We need 300 covers a year for the elbow drive on top of a robot arm; they keep out a 1 mm wire and hide motor and cables. The origin is the elbow axis on the arm's flat top, x pointing to the shoulder. The arm's top is 129 mm wide with a round end about the axis. The motor, 60 mm square, stands at x = 87.7 and is 78 mm high. Its plate, 62 × 99 mm, can slide 2.5 mm each way. Over the elbow axis the cables arch to about 42 mm. The whole arm swings under a fixed flange whose bolt heads are 98 mm above the arm's top, and the shoulder's ring begins at x = 179. There is no load but handling.

A light, closed shape with a finished surface and no load suits an ABS moulding. The ABS is a flame-retardant V0 grade, since the motor and cables under it carry 220 V. The wall is 3 mm throughout, with 0.6° of draft.

The body is 111 mm wide, which leaves 3 mm beside the motor plate, and runs to x = 125. The roof is 88 mm high over the motor. That gives at least 3 mm inside at the motor's upper edge on the elbow's side, and 10 mm outside to the bolt heads. The end wall is closer: with the motor slid fully toward the shoulder, the wall is 1 mm from the motor's top and 0.7 mm from its plate. The screws' play in their holes can take 0.4 mm of that, so the cover still clears, but with little to spare. Toward the elbow, where only cables need room, it slopes down to about 49 mm over the axis and lower beyond it.

A flat lip, 8.5 mm wide and 3 mm thick, runs round the foot and ends just inside the arm's edge. Five M3 screws hold it down: one at the nose and two on each side. Their 3.8 mm holes allow for shrinkage.

Top edges are rounded 4 mm outside and 1 mm inside, and the crease at the lip has a 1.5 mm radius, so the wall stays even.

The model, in CadQuery:

```python
"""Hump cover."""

import math
import cadquery as cq


def both_sides(xs, y):
    return [(x, side * y) for x in xs for side in (-1, 1)]


CAST_DRAFT = 1
HUMP_WIDTH, HUMP_END, HUMP_CORNER, HUMP_LIP, HUMP_EDGE = 111, 125, 10, (8.5, 3), 4
HUMP_ROOF = [(-75, 23), (-5, 44, 160), (59, 88, 30), (140, 88)]  # from the elbow axis and the arm's top
PLASTIC, MOULD_DRAFT = 3, 0.6
ROOT = PLASTIC / 2  # radius of the crease between body and lip
HUMP_SCREW_Y = 60
HUMP_SPOTS = [(-HUMP_SCREW_Y, 0), *both_sides((0, 108), HUMP_SCREW_Y)]
HUMP_SCREW_HOLE = 3.8


def keyhole(nose_x, half, end, corner):
    """Round about nose_x, straight back to a square end."""
    return (
        cq.Workplane("XY")
        .moveTo(nose_x, half)
        .threePointArc((nose_x - half, 0), (nose_x, -half))
        .lineTo(end - corner, -half)
        .tangentArcPoint((end, corner - half), relative=False)
        .lineTo(end, half - corner)
        .tangentArcPoint((end - corner, half), relative=False)
        .close()
    )


def under(line, inset=0):
    """All that lies under a line in the XZ plane, or by inset inside it."""
    normals = [cq.Vector(a[1] - b[1], b[0] - a[0], 0).normalized() for a, b in zip(line, line[1:])]
    corners = []
    for (x, z, *radius), before, after in zip(line, [normals[0], *normals], [*normals, normals[-1]]):
        shift = (before + after) * (inset / (1 + before.dot(after)))
        corners.append((x - shift.x, z - shift.y, *[r + math.copysign(inset, before.cross(after).z) for r in radius]))
    part = (
        cq.Workplane("XZ", origin=(0, 100, 0))
        .polyline([*[c[:2] for c in corners], (corners[-1][0], -10), (corners[0][0], -10)])
        .close()
        .extrude(200)
    )
    for x, z, radius in (c for c in corners if len(c) == 3):
        part = part.edges(cq.selectors.NearestToPointSelector((x, 0, z))).fillet(radius)
    return part


def top_edges(part):
    """The edges between the faces that look up and the walls."""
    tops, walls = [], []
    for f in part.faces().vals():
        (tops if f.normalAt().z > 0.3 else walls).append(f)
    wall_edges = [e for f in walls for e in f.Edges()]
    return [e for f in tops for e in f.Edges() if any(e.isSame(w) for w in wall_edges)]


def foot_edges(part, z):
    """The edges where the body stands on the flat face at this height."""
    face = part.faces("|Z").filter(lambda f: abs(f.Center().z - z) < 0.01).val()
    return face.innerWires()[0].Edges()


def hump_body(inset=0):
    part = (
        keyhole(0, HUMP_WIDTH / 2 - inset, HUMP_END - inset, HUMP_CORNER - inset)
        .extrude(100, taper=MOULD_DRAFT)
        .intersect(under(HUMP_ROOF, inset))
    )
    return part.newObject(top_edges(part)).fillet(HUMP_EDGE - inset)


def hump_lip():
    return keyhole(0, HUMP_WIDTH / 2 + HUMP_LIP[0], HUMP_END + HUMP_LIP[0], 6)


def hump_outside():
    part = hump_body().union(hump_lip().extrude(HUMP_LIP[1], taper=CAST_DRAFT))
    return part.newObject(foot_edges(part, HUMP_LIP[1])).fillet(ROOT)


def hump_room():
    """The hollow and what lies under the lip; the wall keeps its thickness round the foot."""
    part = hump_body(PLASTIC).union(hump_lip().extrude(-PLASTIC))
    return part.newObject(foot_edges(part, 0)).fillet(ROOT + PLASTIC)


lip_screws = cq.Workplane("XY").pushPoints(HUMP_SPOTS).circle(HUMP_SCREW_HOLE / 2).extrude(HUMP_LIP[1])

result = hump_outside().cut(hump_room()).cut(lip_screws)
```
